Background: the female end of a 250 V power cable has three sprung contacts inside a soft PVC nose. They need a hard enclosure that keeps them in position and free to move. Distances are from the nose's front face; y is sideways and z up from its centre.

- Pin axes at (±7, −2) and (0, 2); pins are 2 × 4 mm, upright.
- Each contact is 4.2 mm wide and reaches from 5 to 20.3 mm, from 3.5 mm below its axis to 2 mm above. It goes in from the rear. The front edge of its 0.6 mm floor, at 14 mm, must be stopped against a 17 N pull.
- The nose is 23 × 15.8 mm with 5.8 mm bevels on its upper corners, and needs 1 mm of PVC all round.
- That PVC arrives hot at up to 15 MPa. Three steel blades, 2.5 × 4.8 mm, hold the enclosure through its pin entries meanwhile.
- A plug-in cap closes the rear at 22.4 mm.
- Quantity: 1,000,000 a year.

The melt's pressure rules this part. With 1 mm of PVC outside and the contacts inside, only 1.1 mm is left for the outer walls, so I use PBT-GF30 V0 and shape the housing as three rounded tubes with shared inner walls. Roofs are 1.5 mm. I estimate 45 MPa of tension at 15 MPa of melt, to be tested.

Each chamber is 4.4 mm wide at the front and widens by half a degree a side towards the open rear, so one straight core forms it. At the contact's channel that leaves 0.2 mm a side. The floor drops by 1 mm at 13.85 mm, and this step catches the contact's floor with 0.15 mm of play. The side walls also keep the leaves from being bent too far.

The front wall runs from 1.4 to 2.6 mm. Each entry narrows to 2.5 × 4.8 mm over its first 0.3 mm: a seat for the steel blade, and later a lead-in for the pin. The rear mouths flare by 0.3 mm for contacts and cap.

CAD program (FreeCAD, mm):

```python
"""Contact housing."""

from math import radians, sqrt, tan

import FreeCAD as App
import Part
from FreeCAD import Vector

POLE_PITCH, EARTH_OFFSET = 14, 4
SLOT_W, SLOT_H, SLOT_LEAD = 2.5, 4.8, 0.4
POWER = [(side * POLE_PITCH / 2, -EARTH_OFFSET / 2) for side in (1, -1)]
EARTH = (0, EARTH_OFFSET / 2)
POLES = [*POWER, EARTH]
CORE_DRAFT = 0.5
STRIP_T = 0.6
BEND_R = 1.2
FLOOR_Z = -3.5
CHANNEL_X = 14
FOLD_R = BEND_R + STRIP_T / 2
HOUSING_X, HOUSING_END, FRONT_WALL, SEAT_L = 1.4, 22.4, 1.2, 0.3
HOUSING_W, HOUSING_Z0, HOUSING_Z1, HOUSING_R, KEEL_R = 21, -6.9, 2.1, 1, 2.4  # at the rear
TOWER_W, TOWER_Z, ARCH_W, ARCH_Z = 8, 6.1, 6, -3
CHAMBER_W, ROOF_R, BILGE_R, PLAY = 4.4, 0.5, 1.2, 0.15  # at the front
BUNG_LEAD = 0.3
CHAMBER_X, STEP_X = HOUSING_X + FRONT_WALL, CHANNEL_X - PLAY


def loft_across(sections, at=(0, 0)):
    """A ruled loft through wires that lie across x."""
    return Part.makeLoft(sections, True, True).translated(Vector(0, at[0], at[1]))


def rounded_outline(x, corners):
    """A closed wire at x, with square corners given as y, z and radius."""
    points = [Vector(x, y, z) for y, z, _ in corners]
    arcs = []
    for i, point in enumerate(points):
        radius = corners[i][2]
        back = (points[i - 1] - point).normalize()
        ahead = (points[(i + 1) % len(points)] - point).normalize()
        middle = point + (back + ahead) * (radius * (1 - sqrt(0.5)))
        arcs.append((point + back * radius, middle, point + ahead * radius))
    edges = []
    for i, arc in enumerate(arcs):
        edges.append(Part.LineSegment(arcs[i - 1][2], arc[0]).toShape())
        edges.append(Part.Arc(*arc).toShape())
    return Part.Wire(edges)


def housing_outline(x):
    """Three tubes that share their inner walls: earth's above, and an arch between the two live ones."""
    inset = (HOUSING_END - x) * tan(radians(CORE_DRAFT))
    arch_y, arch_z = ARCH_W / 2 + inset, ARCH_Z + inset
    wall_y, tower_y = HOUSING_W / 2 - inset, TOWER_W / 2 - inset
    z0, z1, tower_z = HOUSING_Z0 + inset, HOUSING_Z1 - inset, TOWER_Z - inset
    # The inner corners, of the arch and at the tower's foot
    inner = HOUSING_R + inset
    outer, keel = HOUSING_R - inset, KEEL_R - inset
    side = [
        (arch_y, arch_z, inner),
        (arch_y, z0, keel),
        (wall_y, z0, keel),
        (wall_y, z1, outer),
        (tower_y, z1, inner),
        (tower_y, tower_z, outer),
    ]
    return rounded_outline(x, [*side, *[(-y, z, radius) for y, z, radius in reversed(side)]])


def housing_outside():
    return loft_across([housing_outline(x) for x in (HOUSING_X, HOUSING_END)])


def chamber(x, deep=False, wider=0):
    """Section of a contact's chamber at x; behind the step it is deep, and cradles the contact's channel."""
    front, rear = (wider + (x - start) * tan(radians(CORE_DRAFT)) for start in (CHAMBER_X, STEP_X))
    floor, radius = (FLOOR_Z - rear, FOLD_R + STRIP_T / 2 + rear) if deep else (-SLOT_H / 2 - front, BILGE_R + front)
    roof = SLOT_H / 2 + front
    y = CHAMBER_W / 2 + front
    return rounded_outline(
        x,
        [(-y, floor, radius), (y, floor, radius), (y, roof, ROOF_R + front), (-y, roof, ROOF_R + front)],
    )


def chambers(at):
    """Each contact floats 0.2 a side; the step holds it against the pull of the pin, and the walls keep its leaves from overbending."""
    front = loft_across([chamber(x) for x in (CHAMBER_X, STEP_X)], at)
    # A lead-in for leaves, bung and core
    rows = ((STEP_X, 0), (HOUSING_END - BUNG_LEAD, 0), (HOUSING_END, BUNG_LEAD))
    rear = loft_across([chamber(x, True, wider) for x, wider in rows], at)
    return front, rear


def connector_slot(at):
    """IEC 60320 C13 entry. It narrows in the housing's face to a seat, which bears on the mould's blade and later leads the pin in."""
    rows = ((0, SLOT_LEAD), (HOUSING_X, SEAT_L), (HOUSING_X + SEAT_L, 0), (CHAMBER_X, 0))
    sections = []
    for x, wider in rows:
        y, z = SLOT_W / 2 + wider, SLOT_H / 2 + wider
        corners = [(-y, -z), (y, -z), (y, z), (-y, z), (-y, -z)]
        sections.append(Part.makePolygon([Vector(x, *corner) for corner in corners]))
    return loft_across(sections, at)


def make_contact_housing():
    housing = housing_outside()
    for at in POLES:
        for room in (*chambers(at), connector_slot(at)):
            housing = housing.cut(room)
    return housing


result = make_contact_housing()
Part.show(result)
```
